Keeps a steering pinion on its splined, upright shaft. The pinion runs in the open under a vehicle, close beneath the chassis. Heights are from the pinion's upper face.

- Recess in the pinion's end: 31 mm across, 2.5 mm deep.
- The splined bore opens into that recess, 25.2 mm across at its widest.
- Shaft end: 3 mm below the pinion's face, with an M6 thread 14 mm deep on its axis.
- Chassis underside: 6 mm above the pinion's face; keep at least 3 mm free.
- The pinion must be held against its lower shoulder, whatever the shaft's length tolerance.
- Straight teeth, so no axial tooth load. Rotation in both directions.
- Grease, water and dust; 300 a year.

Headroom decides this part. A cap screw's head would use up the free height, so the washer is countersunk and the M6 head lies flush.

The countersink is 13.4 mm wide and 3.4 mm deep, which leads to a thickness of 4 mm. The washer then stands 1.5 mm above the pinion and leaves 4.5 mm to the chassis.

At 30 mm across it fits the recess with 0.5 mm all round and overlaps the splined bore by 2.4 mm. It seats on the recess's floor, 0.5 mm above the shaft's end, so the screw pulls on the pinion and not on the shaft.

It is turned and parted from C45 bar, with a small chamfer on the outer edge, and zinc-plated against the wet.

The model, in FreeCAD:

```python
"""Pinion washer. Its underside is at z = 0, on the recess's floor, 2.5 mm below the pinion's upper face."""

import FreeCAD as App
import Part
from FreeCAD import Vector

LEAD = 0.5  # lead-in chamfer
CLEAR = {3: 3.4, 4: 4.5, 5: 5.5, 6: 6.6, 8: 9}
SINK = 2.24  # head of an ISO 10642 screw, in diameters
CAP_D, CAP_T = 30, 4


def washer_profile(screw, d, t):
    """For a countersunk screw in a shaft's end."""
    return [
        Vector(CLEAR[screw] / 2, 0, 0),
        Vector(d / 2, 0, 0),
        Vector(d / 2, 0, t - LEAD),
        Vector(d / 2 - LEAD, 0, t),
        Vector(SINK * screw / 2, 0, t),
        Vector(CLEAR[screw] / 2, 0, t - (SINK * screw - CLEAR[screw]) / 2),
    ]


CAP_PROFILE = washer_profile(6, CAP_D, CAP_T)

face = Part.Face(Part.makePolygon(CAP_PROFILE + CAP_PROFILE[:1]))
washer = face.revolve(Vector(0, 0, 0), Vector(0, 0, 1), 360)

result = washer
Part.show(result)
```
